The power lead enters a motor through its flat top, which is 26 mm wide. Design the cover. Measure x from the mounting face, y from the centre line, heights from the top.

M2.5 tapped holes, which run through into the motor: x 53.3, y ±9. Inside are an earth screw at x 53.6, a plug at x 57.4 to 59.8, which comes up through a window at x 56.2 to 60.5, and wires up to 9.2 mm high. A rubber sheet under the cover is to be squeezed to 1.2 mm. The metal has an open joint at x 62.5; seal ahead of it.

The 6.8 mm lead comes from the front, 6.5 mm high. It carries a rubber bush, 3.4 mm long and 10.2 wide with a round top, then a hexagon ferrule, 8.2 mm across flats and 2 long. Pull and twist must end at the ferrule.

Another cover starts at x 67.8. Height limit: 17 mm. IP65, about 90 °C, 100,000 a year.

Everything here can draw straight up or down, so it is one simple moulding in PBT-GF30 with 1.6 mm walls. Only the seats under the screws, 3.8 mm thick, and the corners between the ferrule's slot and the screws' pockets, about 3 mm, are solid: they cool last and may sink a little. It is 24.6 mm long, 26 wide at the base and 20.6 at the top, and stands 13 mm above the motor with its gasket.

The lead enters through a 7.4 mm arch. Behind the front wall the bush has at most 2.9 mm for its 3.4, so it is squeezed against wall and rib. The ferrule drops into a slot between that rib, 1.5 mm thick, and a wall behind it. The slot is 8.5 mm wide and the hexagon 9.5 across its corners, so it can't turn.

A cross wall at x 60.7 to 62.2 closes the sealed line ahead of the metal's joint. The screws sit in pockets open to the sides, outside that line, on floors 3.8 mm above the base. Their tapped holes run into the motor, so the screws need thread lock that also seals, or water gets in past the gasket. Stops of 4.4 mm diameter, 1.2 mm high, set the gasket's squeeze. The rear is bevelled.

The part in CadQuery (millimetres):

```python
"""Power cable cover. x counts from the mounting face; z = 0 is the cover's base, 1.2 above the motor's top."""

import math
import cadquery as cq

EDGE_R = 0.5
DRAFT = 2
WINDOW_REAR = 60.5
M25_CLEAR = 2.9
WALL = 1.6
STOP_D = 4.2  # collars that limit the gasket's squeeze; they are made 0.2 wider
FERRULE_AF, FERRULE_L, FERRULE_PLAY = 8.2, 2, 0.1  # a hexagon crimped on the lead's jacket, seated in rigid plastic against pull and twist
CABLE_HOLE = 7.4
BOX_FRONT, BOX_REAR = 42, 66.6
BOX_HALF, BOX_TOP_HALF = 13, 10.3
BOX_H = 11.8
BOX_LEAN = 3.2  # of the front, where the mould's halves shut on each other in the arch
BOX_BEVEL_X, BOX_BEVEL_Z = 58.6, 4.4
BOX_SCREW_X, BOX_SCREW_Y = 53.3, 9
POCKET_R, POCKET_FLOOR = 3.3, 3.8
CABLE_Z = 5.3
RIB_X, RIB_T = 46.5, 1.5  # behind the bush; the ferrule pulls on it
FERRULE_X = RIB_X + RIB_T + FERRULE_PLAY
CROSS_WALL_X = WINDOW_REAR + 0.2  # shuts the sealed line between the plug's window and the metal's open joint
BUSH_R = 5.1
BOX_GAP = 1.2


def tan(degrees):
    return math.tan(math.radians(degrees))


BOX_SCREWS = [(BOX_SCREW_X, BOX_SCREW_Y), (BOX_SCREW_X, -BOX_SCREW_Y)]


def box_shape(inset=0.0):
    """The power cable cover's block, or with an inset its room."""
    side = [(BOX_FRONT, 0), (BOX_REAR, 0), (BOX_REAR - BOX_BEVEL_Z * tan(DRAFT), BOX_BEVEL_Z), (BOX_BEVEL_X, BOX_H), (BOX_FRONT + BOX_H * tan(BOX_LEAN), BOX_H)]
    front = [(-BOX_HALF, 0), (BOX_HALF, 0), (BOX_TOP_HALF, BOX_H), (-BOX_TOP_HALF, BOX_H)]
    block = (
        cq.Workplane("XZ").polyline(side).close().extrude(BOX_HALF, both=True)
        .intersect(cq.Workplane("YZ").polyline(front).close().extrude(BOX_REAR))
    )
    if inset:
        block = block.cut(block.solids().faces("<Z").shell(-inset, kind="intersection"))
    return block.edges().filter(lambda e: e.Center().z > 0.1).fillet(EDGE_R)


def arch(radius, lean, start, length):
    """A round top about the power cable, with legs that spread down to z = 0."""
    foot = radius + CABLE_Z * tan(lean)
    return (
        cq.Workplane("YZ", origin=(start, 0, 0))
        .moveTo(radius, CABLE_Z)
        .lineTo(foot, 0)
        .lineTo(-foot, 0)
        .lineTo(-radius, CABLE_Z)
        .threePointArc((0, CABLE_Z + radius), (radius, CABLE_Z))
        .close()
        .extrude(length)
    )


def box_pockets(grow=0.0, floor=POCKET_FLOOR):
    radius = POCKET_R + grow
    top_radius = radius + BOX_H * tan(DRAFT / 2)
    return (
        cq.Workplane("XY", origin=(BOX_SCREW_X, BOX_SCREW_Y + 3, floor))
        .slot2D(6 + 2 * radius, 2 * radius, 90)
        .workplane(offset=BOX_H)
        .slot2D(6 + 2 * top_radius, 2 * top_radius, 90)
        .loft(ruled=True)
        .mirror("XZ", union=True)
    )


def box_room():
    """The cover's room with the cable's arch and the ferrule's slot, less the pockets' walls and the two cross walls."""
    slot_w, slot_l, back = FERRULE_AF + 2 * FERRULE_PLAY, FERRULE_L + 2 * FERRULE_PLAY, FERRULE_X + FERRULE_L + 1.2
    spread = BOX_H * tan(DRAFT / 4)

    def seat_outline(grow):
        rib_half, half = BUSH_R + 0.4 + grow, BOX_HALF + grow
        return [
            (RIB_X - grow, -rib_half),
            (FERRULE_X - grow, -rib_half),
            (FERRULE_X - grow, -half),
            (back + grow, -half),
            (back + grow, half),
            (FERRULE_X - grow, half),
            (FERRULE_X - grow, rib_half),
            (RIB_X - grow, rib_half),
        ]

    seat = (
        cq.Workplane("XY")
        .polyline(seat_outline(0)).close()
        .workplane(offset=BOX_H)
        .polyline(seat_outline(spread)).close()
        .loft(ruled=True)
    )
    cross_wall = (
        cq.Workplane("XY", origin=(CROSS_WALL_X + RIB_T / 2, 0, 0))
        .rect(RIB_T, 2 * BOX_HALF)
        .workplane(offset=BOX_H)
        .rect(RIB_T + 2 * spread, 2 * (BOX_HALF + spread))
        .loft(ruled=True)
    )
    slot = (
        cq.Workplane("XY", origin=(FERRULE_X + FERRULE_L / 2, 0, 0))
        .rect(slot_l + 0.1, slot_w + 0.1)
        .extrude(BOX_H - WALL, taper=DRAFT / 4)
    )
    mouth = arch(CABLE_HOLE / 2, DRAFT, BOX_FRONT - 1, back + 1.2 - BOX_FRONT)
    return (
        box_shape(WALL)
        .cut(box_pockets(WALL - 0.3, 0))
        .cut(seat)
        .cut(cross_wall)
        .union(slot)
        .union(mouth)
    )


screw_plane = cq.Workplane("XY", origin=(0, 0, -BOX_GAP)).pushPoints(BOX_SCREWS)
stops = screw_plane.circle(STOP_D / 2 + 0.1).extrude(BOX_GAP)
screw_hole = cq.Solid.makeCone(M25_CLEAR / 2 - 0.1, M25_CLEAR / 2, POCKET_FLOOR + BOX_GAP)
screw_holes = (
    cq.Workplane("XY", origin=(0, 0, -BOX_GAP))
    .pushPoints(BOX_SCREWS)
    .eachpoint(lambda loc: screw_hole.moved(loc), useLocalCoordinates=True)
)

cover = box_shape().cut(box_room()).cut(box_pockets()).union(stops).cut(screw_holes)

result = cover
```
